The removable payload bay of a drone needs a rear end rib that hangs the payload floor from the bay's rear screws. Seen from behind, with z measured from the fuselage axis, the belly's inside is 186 mm wide at z −13 and reaches down to z −76. The floor, 3 mm thick, meets the rib at z −48.5. On top lies a flat crossbar between z −4.5 and −1.5, 176 mm long, which two screws at x ±78 draw up. With 3 kg on board a 3.8 g pull-up puts 53 N on the rib. Cooling air for a motor controller flows aft through the bay and must pass the rib above the floor. Each aircraft has one here, so 100 a year.

Everything that meets this rib does so along lines in its own plane, so it is cut flat from 3 mm plywood on a laser. Its lower edge follows the belly with 0.8 mm left for paste, which spreads the load into the bay's shell.

The floor's two tabs stand in slots of 16.2 x 3.2 mm at x ±18. On top, two tabs 16 mm wide at x ±40 rise 2.8 mm into the crossbar, and end just under its upper face so that it can be drawn flat against its seat.

A slot of 136 x 24 mm passes the air. Above it remains a band 11.5 mm high. If that band alone carried the 53 N from the floor's tabs to the screws, it would see 26.5 × 60 / 66 = 24 MPa; the wood below the slot takes part of that.

The model, in build123d:

```python
"""Rear bay rib, drawn lying flat and seen from behind: x to the right, the brief's z along the model's y, both from the fuselage axis, and aft along the model's z.
In the hull's table and functions, y runs forward along the fuselage and z up."""

import functools
import math
from bisect import bisect
from build123d import *

PASTE = 0.8
SEAM = 0.5  # gap round a hatch or a panel that comes off
PLY = 3  # ribs, frames and floors
SLOT = PLY + 0.2
NOSE, CONE_SEAM, TAIL_END = 457, -438, -815
HULL_ROWS = [  # y, half width, height above the axis, depth below it, fullness above, fullness below
    (NOSE, 0, 0, 0, 2.1, 2.2),
    (436, 44, 40, 29, 2.1, 2.4),
    (397, 68, 65, 44, 2.2, 2.5),
    (328, 87, 88, 55, 2.2, 2.7),
    (250, 98, 100, 63, 2.2, 2.7),
    (160, 105, 106, 70, 2.2, 2.7),
    (60, 106, 105, 74, 2.2, 2.7),
    (-60, 103, 97, 77, 2.2, 2.7),
    (-180, 93, 85, 77, 2.2, 2.7),
    (-300, 78, 72, 73, 2.2, 2.7),
    (CONE_SEAM, 57, 58, 59, 2.2, 2.5),
    (-600, 37, 42, 40, 2.1, 2.1),
    (-720, 29, 32, 30, 2, 2),
    (TAIL_END, 25, 25, 25, 2, 2),
]
HULL_WALL = 1.1
BAY_FRONT, BAY_REAR, BAY_TOP = 98, -170, -12  # payload bay, 260 long inside
TAB = 16
BAY_FLOOR_Z = -48.5
BAY_RIBS = (BAY_FRONT - SEAM - 0.5 - PLY / 2, BAY_REAR + SEAM + 0.5 + PLY / 2)
BAY_BAR = (176, 25)


def through(xs, values, x):
    """The value at x of a smooth curve through a table."""
    k = min(max(bisect(xs, x) - 1, 0), len(xs) - 2)

    def slope(i):
        j = min(max(i, 1), len(xs) - 2)
        before, after = ((values[n + 1] - values[n]) / (xs[n + 1] - xs[n]) for n in (j - 1, j))
        return before + (after - before) * (2 * xs[i] - xs[j - 1] - xs[j]) / (xs[j + 1] - xs[j - 1])

    step = xs[k + 1] - xs[k]
    t = (x - xs[k]) / step
    return (1 + 2 * t) * (1 - t) ** 2 * values[k] + t * t * (3 - 2 * t) * values[k + 1] + step * t * (1 - t) * ((1 - t) * slope(k) - t * slope(k + 1))


def closed(points):
    """A smooth closed curve through evenly spread points."""
    return Wire([Edge.make_spline([Vector(p) for p in points], periodic=True, parameters=list(range(len(points) + 1)))])


@functools.cache
def hull_row(y, inset=0):
    """Half width, height, depth and the two fullnesses of the fuselage at y, so far inside its skin."""
    roots, columns = [math.sqrt(NOSE - row[0]) for row in HULL_ROWS], list(zip(*HULL_ROWS))

    def size(k, at):
        return through(roots, columns[k], math.sqrt(max(NOSE - at, 0)))

    leans = [math.radians(a) for a in range(-20, 91, 2)] if inset > 0 else [0]
    return (*(min(size(k, y + inset * math.sin(a)) - inset * math.cos(a) for a in leans) for k in (1, 2, 3)), size(4, y), size(5, y))


def hull_point(y, angle, inset=0):
    """A point of the section at y; the angle runs from the right flank over the spine."""
    half, top, bottom, above, below = hull_row(y, inset)
    c, s = math.cos(math.radians(angle)), math.sin(math.radians(angle))
    high, power = (top, above) if s >= 0 else (bottom, below)
    reach = (abs(c) ** power + abs(s) ** power) ** (-1 / power)
    return Vector(half * c * reach, y, high * s * reach)


def hull_outline(y, gap=PASTE, wall=HULL_WALL):
    """The room inside the fuselage for a frame whose middle is at y, as (x, z)."""
    def point(angle):
        p = min((hull_point(y + dy, angle, wall + gap) for dy in (-PLY / 2, PLY / 2)), key=lambda p: math.hypot(p.X, p.Z))
        return p.X, p.Z

    return Face(closed([point(a) for a in range(0, 360, 10)]))


def tab_slots(z, xs):
    """Slots in a frame for the tabs of a level plate."""
    with BuildSketch() as slots:
        with Locations(*((x, z) for x in xs)):
            Rectangle(TAB + 0.2, SLOT)
    return slots.sketch


TAB_XS = (-18, 18)
BAR_TAB_XS = (-40, 40)
y = BAY_RIBS[1]

with BuildPart() as rib:
    with BuildSketch():
        add(hull_outline(y))
        with Locations((0, BAY_TOP - 1)):
            Rectangle(300, 200, align=(Align.CENTER, Align.MIN), mode=Mode.SUBTRACT)
        with Locations((0, -1.5 * PLY)):
            Rectangle(BAY_BAR[0], 3 - BAY_TOP - PLY, align=(Align.CENTER, Align.MAX))
        with Locations(*((x, -PLY / 2 - 0.2) for x in BAR_TAB_XS)):
            Rectangle(TAB, 6, align=(Align.CENTER, Align.MAX))
        with Locations((0, -28)):
            SlotOverall(136, 24, mode=Mode.SUBTRACT)
        add(tab_slots(BAY_FLOOR_Z, TAB_XS), mode=Mode.SUBTRACT)
    extrude(amount=PLY / 2, both=True)

result = rib.part
```
